For the hinged wire door of a bird cage: the upright at each side of its frame. Heights are from the middle of the doorway.

- The doorway is 382 mm high. The door must swing freely in it, and no gap may exceed 13 mm.
- Top and bottom rails are 10 mm square; corners are flush and closed.
- Two 3 mm cross wires enter 4 mm deep from the door's inner side, at -63 and +63 mm, at mid-depth.
- One stile carries two welded hinge leaves, 15 mm high, on its front face at -130 and +130 mm. The other has a latch housing welded to its inner edge, 36 mm high and centred at +14 mm.
- A push from inside brings up to 50 N to the latch.
- Coated 80 µm. 40,000 a year, the same part left and right.

At 370 mm long, the stile leaves 6 mm above and below the door: free to swing even if the frame is a little out of square, and less than half of what would let a bird through.

It is 10 mm square tube with a 1 mm wall, like the rails, mitred at both ends so that the corners close. Taken as held at its ends, it sees 50 x 370 / 4 = 4,625 N·mm from the latch, or about 51 MPa. S235 mild steel is enough.

The only holes are two of 3.3 mm for the cross wires, in the inner wall at mid-depth. Outward bending hardly stresses the tube there. They are symmetrical about the middle, so one part serves left and right. The latch housing is welded to the same wall, between the holes and 29 mm clear of the nearer one. The other faces stay plain, the front one for the hinges.

It is sawn and drilled.

The model, in CadQuery:

```python
"""Door stile."""

import cadquery as cq

TUBE = 10
TUBE_WALL, TUBE_R = 1, 1.5
RIB_HOLE = 3.3
DOOR_H = 370
DOOR_RIB_PITCH = 126

# Square tube along x
bore = TUBE - 2 * TUBE_WALL
outside = cq.Workplane("XY").box(DOOR_H, TUBE, TUBE).edges("|X").fillet(TUBE_R)
inside = cq.Workplane("XY").box(DOOR_H, bore, bore).edges("|X").fillet(TUBE_R - TUBE_WALL)
tube = outside.cut(inside)

# Mitred ends have their short side toward +y.
middle = (DOOR_H - TUBE) / 2
mitres = (
    cq.Workplane("XY")
    .polyline([
        (-middle - TUBE, -TUBE),
        (middle + TUBE, -TUBE),
        (middle - TUBE, TUBE),
        (-middle + TUBE, TUBE),
    ])
    .close()
    .extrude(TUBE, both=True)
)

# A row of rib holes in the +y face
rib_holes = (
    cq.Workplane("XZ", origin=(0, TUBE / 2, 0))
    .rarray(DOOR_RIB_PITCH, 1, 2, 1)
    .circle(RIB_HOLE / 2)
    .extrude(TUBE / 2)
)

result = tube.intersect(mitres).cut(rib_holes)
```
